A thin flat cable rolls along inside a robot arm as the arm moves. At each end of the rolling stretch it has to be held still without being crushed.

Datum: midway between two M2 threads, 5.5 mm apart, in a flat metal face that is 11 mm wide along the line of the threads. At one of the two places the face is flat only up to 5.3 mm from the datum on the cable's side; there it bends away from the clamp, with a radius of 4 mm.
- Cable: 5.5 mm wide, 0.12 to 0.3 mm thick. It runs parallel to that line, with its middle 4.1 mm to one side.
- A rubber pad, 5.5 × 3.5 × 2 mm, presses the cable. Its centre is 2.9 mm along the cable from the datum.
- The pad's squeeze must stay between 15 and 30 % for any cable in that range, however hard the screws are driven.
- Beside the pad the cable may be folded over; the fold must lie free.
- Two are used in each product, so 6,000 a year.

If the screws pressed the cable directly, the grip would depend on the fitter's hand. So the clamp seats on the metal under its two screws, and a fixed hollow sets the squeeze.

The hollow over the pad is 1.76 mm deep. With the 2 mm pad and a 0.12 mm cable the squeeze is 0.36 mm, or 18 %; with a 0.3 mm cable it is 27 %. Beside the pad the hollow is 1.5 mm deep, five times the thickest cable, so a fold lies there unpressed.

On the face that bends, a pad as wide as the cable would miss the squeeze. It would reach 6.85 mm from the datum, 1.55 mm past the start of the bend, where the metal has dropped by 0.31 mm: at that edge a 0.12 mm cable would be squeezed by only 2 %, and a 0.3 mm one by 11 %. So I ask the pad's designer for a pad 3.8 mm wide instead of 5.5. The deeper part of the hollow begins in line with the cable's edge nearer the screws, and the pad is set against that step; it then ends 0.15 mm short of the bend, and the outer 1.7 mm of the cable lies free.

A hollow 1.8 mm deep would squeeze the pad by 16 % on the thinnest cable, only 0.02 mm above the lower limit, which is less than the mould and the rubber vary. At 1.76 mm there is 0.06 mm to either limit. I also ask that the pads be cut from sheet that measures 1.97 to 2.04 mm; the squeeze then stays between 15 and 30 % if the hollow is within 0.03 mm of its depth. A year's pads take only about 0.08 m² of sheet, so it can be picked by measuring.

I mould it in PC-ABS as a small block, 10 mm long and 3.8 mm thick, which leaves 2 mm of plastic over the pad. Two 2.2 mm holes take the M2 screws. The hollow is open at its ends and on the far side, so the cable is laid down first and the clamp set over it, and a two-part mould needs no slides.

The model below draws only the block, with the step that places the pad; the pad is a part of its own.

The part in CadQuery (millimetres):

```python
"""Ribbon clamp. It seats under its two screws. Only its pad presses the flat cable, beside the fold, which lies free under the relief."""

import cadquery as cq

RIBBON_W = 5.5
CLAMP_L = 10
CLAMP_T = 3.8
CLAMP_PITCH = 5.5
CLAMP_OFFSET = 4.1
CLAMP_RELIEF = 1.5
CUSHION_L = 3.5
CUSHION_Y = -2.9
CUSHION_SEAT = 1.76  # a pad of 2 is squeezed by 18 % on a cable of 0.12, and by 27 % on one of 0.3


def block(x0, x1, y0, y1, z0, z1):
    return cq.Workplane("XY").box(x1 - x0, y1 - y0, z1 - z0, centered=False).translate((x0, y0, z0))


CLAMP_HEEL, CLAMP_STEP, CLAMP_NOSE = -2.2, 0.9, CLAMP_OFFSET + RIBBON_W / 2 + 0.4


def ribbon_room():
    """A relief over the cable, and a deeper seat for the pad, whose step sets the pad flush with the cable's edge."""
    edge, flush = CUSHION_Y + CUSHION_L / 2 + 0.3, CLAMP_OFFSET - RIBBON_W / 2
    relief = block(CLAMP_STEP, CLAMP_NOSE + 1, -CLAMP_L, CLAMP_L, 0, CLAMP_RELIEF)
    return relief.union(block(flush, CLAMP_NOSE + 1, -CLAMP_L, edge, 0, CUSHION_SEAT))


outline = cq.Sketch().rect(CLAMP_NOSE - CLAMP_HEEL, CLAMP_L).vertices().fillet(1)

clamp = (
    cq.Workplane("XY", origin=((CLAMP_HEEL + CLAMP_NOSE) / 2, 0, 0))
    .placeSketch(outline)
    .extrude(CLAMP_T, taper=1)
    .cut(ribbon_room())
    .faces(">Z")
    .workplane(origin=(0, 0, CLAMP_T))
    .rarray(1, CLAMP_PITCH, 1, 2)
    .hole(2 * 1.1)
)

result = clamp
```
